In a robot's wheel drive, the axle housing is of a kind that is also used elsewhere, with a bracket between it and the gearbox. At the wheel there is no bracket, and the gap must be filled.

From the axle's axis and the gearbox's face:
- the housing's flange, 64 mm across, lies 4 mm away and parallel;
- a spigot of the housing, 38 mm across, reaches back through the gap to 0.5 mm from the gearbox;
- four M5 screws at (±18, ±18) clamp flange, filler and gearbox together;
- the wheel's torque peaks at 6 N m.

The clamping must not relax over the years. The base is dry but dusty. Make 20 a year.

This is a hard washer for four screws at once. I laser-cut it from 4 mm S235 plate, which is the gap's width as it comes, and zinc plate it. Plastic would creep under the screw heads' pull and let the joint go slack.

The hole is 38.3 mm, so the spigot passes with 0.15 mm all round; the filler has no centring to do. Four 5.5 mm holes take the screws, with 3.5 mm of steel left between each of them and the middle hole.

The outline is a 50 mm square. Its corners have a 7 mm radius about the screws, which leaves an even 4.2 mm round each hole. At 6 N m the screws share 6/(4 × 0.0255) = 59 N each across the joint, little enough for friction to hold.

The part in OpenSCAD (millimetres):

```openscad
// Motor spacer. Fills the gap between a wheel's gearbox and the flange of its axle housing.

$fn = 96;

SEAM = 0.3;
CLEAR_5 = 5.5;
FLANGE_SCREWS = [for (x = [-18, 18], y = [-18, 18]) [x, y]];
BRACKET_T = 4;
MOTOR_SPACER = 50;
CORNER_R = 7;
HOUSING_D = 38;
HOUSING_HOLE = HOUSING_D + SEAM;

module discs(d, points) {
    for (p = points)
        translate(p)
            circle(d = d);
}

module spacer() {
    linear_extrude(BRACKET_T)
        difference() {
            offset(r = CORNER_R)
                square(MOTOR_SPACER - 2 * CORNER_R, center = true);
            circle(d = HOUSING_HOLE);
            discs(CLEAR_5, FLANGE_SCREWS);
        }
}

spacer();
```
